Two of these carry the whole battery current of an underwater scooter, 47 A steady and 56 A at peak, from a removable pack into a sealed electronics box. Take the roof of the battery bay as zero, in mm.

Above it the box floor has a recess 6.6 across and 1.5 deep, opening downward, then a 4.1 hole. The circuit board's underside is at 12.4; the board is 1.6 thick, with a 4.2 hole, and the pin is soldered there, then sealed into the box floor with epoxy.

Below, the pack's socket has a 4.5 mouth at 0.2 down and a floor at 10 down. Its sprung band is made for a 4 mm pin and grips midway between 1.4 and 8.2 down. The pack may arrive a little off centre. Seals keep the joint dry, but if one leaks at 40 m, 4 bar must not push the pin into the box. That makes 60,000 pins a year.

The socket already has the spring, so the pin can be solid. Free-cutting brass turns quickly, solders well and conducts well enough: at 4 mm diameter, 47 A is 3.7 A/mm², and the 24 mm length loses about 0.3 W. Gold plating keeps the sliding contact clean.

A flange 6.5 mm across and 1.4 mm thick lies in the recess, just below flush. Pressure from the bay drives it against the recess floor, so the pin cannot be pushed into the box.

The lower end reaches 9 mm below the roof, 1 mm short of the socket's floor. Its last 1.5 mm tapers to 2.6 mm, to find the mouth when the pack is off centre, and the full diameter has passed the band's middle by then.

The upper end stands 0.8 mm out of the board, for a solder fillet, and has a 0.4 mm chamfer. It is turned in two steps, stem first, then the nose from a collet on the stem.

CAD program (build123d, mm):

```python
"""Contact pin. A solid 4 mm pin; the spring is in the socket. z points up, and the bay's roof lies at z = 120."""

from build123d import *

ROOF_Z = 120
CONTACT_D = 4
PIN_Z = 111
PIN_TOP = 134.8


def outline(run, plane=Plane.XZ):
    """A face through corners; a list among them is a smooth curve from the corner before it."""
    place = lambda p: plane.from_local_coords(tuple(p))
    here, edges = place(run[0]), []
    for item in [*run[1:], run[0]]:
        spots = [place(p) for p in (item if isinstance(item, list) else [item])]
        if (spots[-1] - here).length > 1e-6:
            edges.append(Edge.make_spline([here, *spots]) if len(spots) > 1 else Edge.make_line(here, spots[0]))
        here = spots[-1]
    return Face(Wire(edges))


CONTACT_PIN = [(0, PIN_Z), (1.3, PIN_Z), (CONTACT_D / 2, PIN_Z + 1.5), (CONTACT_D / 2, ROOF_Z + 0.1), (3.25, ROOF_Z + 0.1), (3.25, ROOF_Z + 1.5),
               (CONTACT_D / 2, ROOF_Z + 1.5), (CONTACT_D / 2, PIN_TOP - 0.4), (CONTACT_D / 2 - 0.4, PIN_TOP), (0, PIN_TOP)]

with BuildPart() as pin:
    revolve(outline(CONTACT_PIN))

result = pin.part
```
